When a compressor has filled its tank, pilot air drives this piston to hold the inlet disc shut and vent the oil vessel.

- Datum: the cylinder's closed end; distances run toward the disc.
- Bare aluminium cylinder: 36 mm bore to 46 mm, then a 16 mm rod bore to 67 mm, its first 2 mm tapered.
- A 2.5 mm vent hole in the wall at 8 mm must open only at the end of the stroke.
- A second 2.5 mm hole, at 26 mm, keeps the spring's room open to the outside; the head's O-ring must stay short of it.
- Return spring, 24 mm outside, standing on the step at 46 mm: 46 N when 30 mm long, 84 N when 20 mm.
- Disc: its back lies at 88 mm when shut and must stop at 78 mm when open. Its 7.85 mm stem reaches back to 61 mm when shut, with a 7 mm spring behind it, then 30 mm long.
- Suction pulls the disc open with 80 N. Hold it from 2 bar of pilot air; stand 14 bar.
- Make 800 a year.

Force comes first: at 2 bar a 36 mm head gives 0.2 · 1,018 = 204 N, against 84 + 80 = 164 N from spring and suction.

I turn it from brass in one chucking, so that head, rod and inner bore share an axis. Brass does not gall in bare aluminium, and aluminium grows more with heat, so the 0.08 and 0.05 mm of play do not close.

The head is 16 mm thick. Its O-ring sits 12.5 mm below the top, always beyond the vent hole, so in service it never rubs over the hole's edge. It crosses that edge once, as the piston goes in, so the edge must be deburred first. The 10 mm stroke takes the top past the vent hole's far edge at 9.25 mm, and the O-ring's groove to 23.9 mm, short of the second hole's edge at 24.75 mm.

The rod ends at 78 mm and so stops the opening disc. Its 8 mm bore is 47 mm deep: 17 mm guide the stem and 30 mm hold the spring. The rod's O-ring, at 51 mm, stays in the straight part of its bore throughout. Its groove is the weakest section, 78 mm²; 14 bar press it with 1,425/78 = 18 MPa.

The part in build123d (millimetres):

```python
"""Unloader piston. The cylinder's closed end lies at z = 65, and the disc toward -z."""

from collections import namedtuple
from build123d import *

X, Y, Z = Vector(1, 0, 0), Vector(0, 1, 0), Vector(0, 0, 1)


def on(point, z_dir=Z, x_dir=None):
    """The place at a point whose z axis runs along z_dir."""
    z_dir = Vector(z_dir).normalized()
    x_dir = x_dir if x_dir is not None else Y if abs(z_dir.X) > 0.5 else X
    return Plane(Vector(point), x_dir, z_dir).location


GROOVE_W = 2.8
GROOVE_H = 1.6
VALVE_HALF = 36
VALVE_SEAT = -28
VALVE_LIFT = 10
GUIDE_T = 29
CYLINDER_D = 36
ROD_D = 16
STEM_D = 8
PISTON_T = 16
PISTON_SEAL = 12.5
ROD_SEAL = 14
DISC_T = 5
DISC_SPRING_Z = 4
Coil = namedtuple("Coil", "wire outer coils free fitted")
SPRINGS = {
    "Unloader spring": Coil(2, 24, 4, 42, 30),
    "Disc spring": Coil(0.5, 7, 14, 40, 30),
    "Pressure valve spring": Coil(2, 15, 7, 37.5, 30),
    "Shutter spring": Coil(0.5, 7, 6, 20, 8),
    "Thermostat spring": Coil(1.5, 15, 8, 45, 33),
}


def boss(d, points, way, length, mode=Mode.ADD):
    add([Solid.make_cylinder(d / 2, length, Plane(on(p, way))) for p in points], mode=mode)


def bore(d, points, way, depth):
    """Through holes, or blind ones with a flat floor."""
    boss(d, points, way, depth, Mode.SUBTRACT)


def turned(profile, mode=Mode.ADD):
    """A closed profile of (radius, z), turned about z."""
    revolve(Face(Wire.make_polygon([(r, 0, z) for r, z in profile])), Axis.Z, mode=mode)


def stepped(z, *steps, edge=0.5):
    """A round from z upward through steps of (diameter, end), its outer edges broken."""
    radii, profile = [0, *(d / 2 for d, _ in steps), 0], [(0, z)]
    for before, r, after, (_, end) in zip(radii, radii[1:], radii[2:], steps):
        profile += [(r - edge, z), (r, z + edge)] if 0 < edge < r - before else [(r, z)]
        profile += [(r, end - edge), (r - edge, end)] if 0 < edge < r - after else [(r, end)]
        z = end
    turned([*profile, (0, z)])


def hollow(d, z0, z1):
    bore(d, [(0, 0, z0)], Z, z1 - z0)


def groove(inside, outside, z0, z1):
    turned([(inside / 2, z0), (outside / 2, z0), (outside / 2, z1), (inside / 2, z1)], Mode.SUBTRACT)


def seal_groove(bore_d, z):
    """Takes an O-ring that seals in a bore of that size."""
    groove(bore_d - 2 * GROOVE_H, bore_d, z - GROOVE_W / 2, z + GROOVE_W / 2)


GUIDE_BACK = VALVE_HALF + GUIDE_T

nose = VALVE_SEAT + DISC_T + VALVE_LIFT
with BuildPart() as p:
    stepped(nose, (ROD_D - 0.05, GUIDE_BACK - PISTON_T), (CYLINDER_D - 0.08, GUIDE_BACK))
    seal_groove(CYLINDER_D, GUIDE_BACK - PISTON_SEAL)
    seal_groove(ROD_D, ROD_SEAL)
    hollow(STEM_D, nose, DISC_SPRING_Z + SPRINGS["Disc spring"].fitted)

result = p.part
```
